A crawler's wheel hub slides onto a keyed axle and has to be clamped there from its outer end.

Datum: the hub's end face, on the axle's centre.
- Hub end: aluminium, 29.9 mm outside, 16 mm bore. One keyway, 5 mm wide, reaches 10.3 mm from the centre.
- The axle ends 0.5 mm inside the hub and has a central M6 thread.
- The wheel, with a 30 mm bore, must slide on and off over the clamped joint.
- Clamping force: about 4 kN.
- Exposed to sewage, grit and rinsing.
- 160 a year.

The clamping force has to cross from a small M6 head to the ring of hub metal outside the 16 mm bore. A turned disc does that, parted off from 316 bar, which stands the sewage.

Its 24 mm diameter reaches 1.7 mm past the bottom of the keyway, so it also keeps the key in. It stays well under 30 mm, so the wheel comes off without disturbing the hub. The bore is 6.6 mm, the normal clearance for M6.

Thickness follows from bending. The force moves outwards by about 5.7 mm, so the ring carries 4000 / (2π) × 5.7 = 3,630 N mm on a section 8.7 × 4 mm, or about 160 MPa on average across its width. The stress grows toward the bore, to 6 × 3,630 / (4² × 3.3 × ln(12 / 3.3)) = 320 MPa at its edge. Annealed 316 yields near 205 MPa, so that edge gives a little at the first tightening. The ring as a whole holds: fully yielded, it carries 205 × 8.7 × 4² / 4 = 7,130 N mm, about twice the load. At 3 mm that falls to 4,010 N mm, only a tenth above the load, and a screw tightened somewhat harder would dish the disc. The outer edge has a 1 mm chamfer that leads the wheel's bore over it.

The model, in CadQuery:

```python
"""Hub washer."""

import cadquery as cq

EDGE = 0.4
CLEAR = {1.6: 1.8, 2.5: 2.9, 3: 3.4, 4: 4.5, 5: 5.5, 6: 6.6, 8: 9}
HUB_WASHER = (24, 4)

washer = (
    cq.Workplane("XY")
    .circle(HUB_WASHER[0] / 2)
    .extrude(HUB_WASHER[1])
    .faces("<Z").edges().chamfer(EDGE)
    .faces(">Z").edges().chamfer(1)
    .faces(">Z").workplane().hole(CLEAR[6])
    .faces(">Z").edges(cq.selectors.RadiusNthSelector(0)).chamfer(0.3)
)

result = washer
```
